Please design the propeller that turns anticlockwise, seen from above, on a small indoor toy drone. Each toy has three, so we need 600,000 a year, plus spares.

Take the motor's top face as datum, with the shaft upward.
- The shaft is 0.8 mm across and stands 4.6 mm out of the face. Round it is a nose 2.2 mm across and 0.4 mm high.
- The hub sits in a 4.7 mm opening whose rim is 1 mm above the face.
- Beyond a radius of 4 mm, keep at least 2 mm above the face. Nothing may stand higher than 9 mm.
- The next propeller, of the same size, turns 33.5 mm away.

At full throttle the motor gives 0.3 mN·m at 45,000 rpm; stalled, it gives 1.2 mN·m. We want 6 gf or more there. Blades will hit furniture, and a child must be able to pull the propeller off and push on a new one by hand.

Blades that strike furniture should bend before they break, so I choose PA6, injection moulded.

- Diameter: 30.5 mm leaves 3 mm to the neighbour's tips. Tip speed is 4,712 rad/s x 15.25 mm = 72 m/s.
- Blades: two, with pitch falling from 25° at the root to 13° at the tip, and a chord of 4.4 mm at its widest. They thin from 0.75 to 0.35 mm. Their edges are 0.24 mm thick, so that the melt reaches the tips. Thrust is to be tested.
- Grip: three crush ribs in a 0.9 mm bore, 0.74 mm across their crests 1 mm inside the mouth and tighter inward. At stall they must hold 1.2 mN·m / 0.4 mm = 3 N of friction, yet still let go to a pull by hand.
- Depth: the bore is 4 mm deep. The shaft meets its floor with the hub 0.6 mm above the motor's face, 0.2 mm clear of the nose.
- Hub: 3.8 mm across, which leaves over 0.4 mm all round in the opening. Its top is at 6.1 mm.

CAD program (FreeCAD, mm):

```python
"""Propeller CCW.

The origin lies on the axis in the hub's underside, 0.6 mm above the motor's top face; z points up the shaft.
MOTOR_TOP and PROP_Z are the heights of that face and of the origin above the floor on which the toy stands.
"""

import math
import FreeCAD as App
import Part
from FreeCAD import Vector

DRAFT = 1
RIB_RAMP = 3  # run to rise of a crush rib's lead-in
MOTOR_TOP = 15.9
SHAFT_OUT = 4.6
PROP_D, PROP_Z = 30.5, 16.5
HUB_D, HUB_H, HUB_BARREL = 3.8, 5.5, 4.1
HUB_BORE, HUB_GRIP_D, HUB_RIBS = 0.9, 0.74, 3  # crush ribs grip the shaft
HUB_DIMPLE = (0.7, 0.6)
BLADE_Z = 3.6
BLADE_EDGE = 0.24  # edges and back are thick enough for the melt to reach the tips
BLADE = [(1, 2.2, 25, 0.75), (3, 3, 25, 0.7), (5.5, 4, 22, 0.7), (8.5, 4.4, 20, 0.7), (11.3, 4.1, 16, 0.65),
         (13.4, 3.2, 14, 0.62), (14.7, 2, 13, 0.55), (PROP_D / 2, 0.7, 13, 0.35)]


def crush_rib(grip_d, bore_d, root, end):
    """A drafted V rib on the +x side of a bore, whose crest gives before the wall does. Beyond its end a ramp leads the mating piece in."""
    lean, way = abs(end - root) * math.tan(math.radians(DRAFT)), math.copysign(1, end - root)
    crest, back = grip_d / 2 - lean, bore_d / 2 + 0.1
    ramp = RIB_RAMP * (back - grip_d / 2)
    profile = Part.makePolygon([Vector(crest, 0, root), Vector(back, crest - back, root),
                                Vector(back, back - crest, root), Vector(crest, 0, root)])
    direction = Vector(lean, 0, end - root).normalize()
    rib = Part.Face(profile).extrude(direction * (abs(end - root) + 2 * ramp))
    low, high = end - way * RIB_RAMP * grip_d / 2, end + way * (ramp + RIB_RAMP * back)
    lead_in = Part.makePolygon([Vector(0, -bore_d, low), Vector(2 * back, -bore_d, high),
                                Vector(0, -bore_d, high), Vector(0, -bore_d, low)])
    return rib.cut(Part.Face(lead_in).extrude(Vector(0, 2 * bore_d, 0)))


def blade_plane(radius, pitch, sense):
    """A station of the blade on +x: local x runs along the chord to the leading edge, local y out of the blade's back."""
    chord = Vector(0, sense * math.cos(math.radians(pitch)), math.sin(math.radians(pitch)))
    normal = Vector(sense, 0, 0)
    return App.Placement(Vector(radius, 0, BLADE_Z), App.Rotation(chord, normal.cross(chord), normal, "ZXY"))


def blade(sense):
    sections = []
    for radius, chord, pitch, thickness in BLADE:
        at, land = blade_plane(radius, pitch, sense).multVec, Vector(0, 0, BLADE_EDGE / 2)
        lead, trail = at(Vector(chord / 2, 0, 0)), at(Vector(-chord / 2, 0, 0))
        back = Part.BSplineCurve()
        back.interpolate(Points=[lead + land, at(Vector(0.1 * chord, thickness - BLADE_EDGE / 2, 0)), trail + land],
                         Parameters=[0, 0.4, 1])
        sections.append(Part.Wire([Part.makeLine(trail - land, lead - land), Part.makeLine(lead - land, lead + land),
                                   back.toShape(),
                                   Part.makeLine(trail + land, trail - land)]))
    return Part.makeLoft(sections, True, False, False, 8)


sense = 1

r, waist = HUB_D / 2, BLADE_Z - 1
origin, axis = Vector(0, 0, 0), Vector(0, 0, 1)

top = Vector(HUB_DIMPLE[0] / 2 + 0.15, 0, HUB_H)
points = [top, Vector(0, 0, HUB_H), origin, Vector(r - 0.05, 0, 0), Vector(r, 0, waist), Vector(r, 0, HUB_BARREL)]
edges = [Part.makeLine(a, b) for a, b in zip(points, points[1:])]
edges.append(Part.Arc(points[-1], Vector(0.74 * r, 0, HUB_BARREL + 0.6 * (HUB_H - HUB_BARREL)), top).toShape())
prop = Part.Face(Part.Wire(edges)).revolve(origin, axis, 360)

prop = prop.multiFuse([blade(sense).rotated(origin, axis, angle) for angle in (0, 180)]).removeSplitter()

prop = prop.cut(Part.makeCylinder(HUB_DIMPLE[0] / 2, HUB_DIMPLE[1], Vector(0, 0, HUB_H - HUB_DIMPLE[1])))
prop = prop.cut(Part.makeCylinder(HUB_BORE / 2, MOTOR_TOP + SHAFT_OUT - PROP_Z))  # pressed on to its floor
prop = prop.cut(Part.makeCone(HUB_BORE / 2 + 0.3, HUB_BORE / 2, 0.4))

rib = crush_rib(HUB_GRIP_D, HUB_BORE, HUB_BARREL, 1)
prop = prop.multiFuse([rib.rotated(origin, axis, 60 + i * 360 / HUB_RIBS) for i in range(HUB_RIBS)]).removeSplitter()

result = prop
Part.show(result)
```
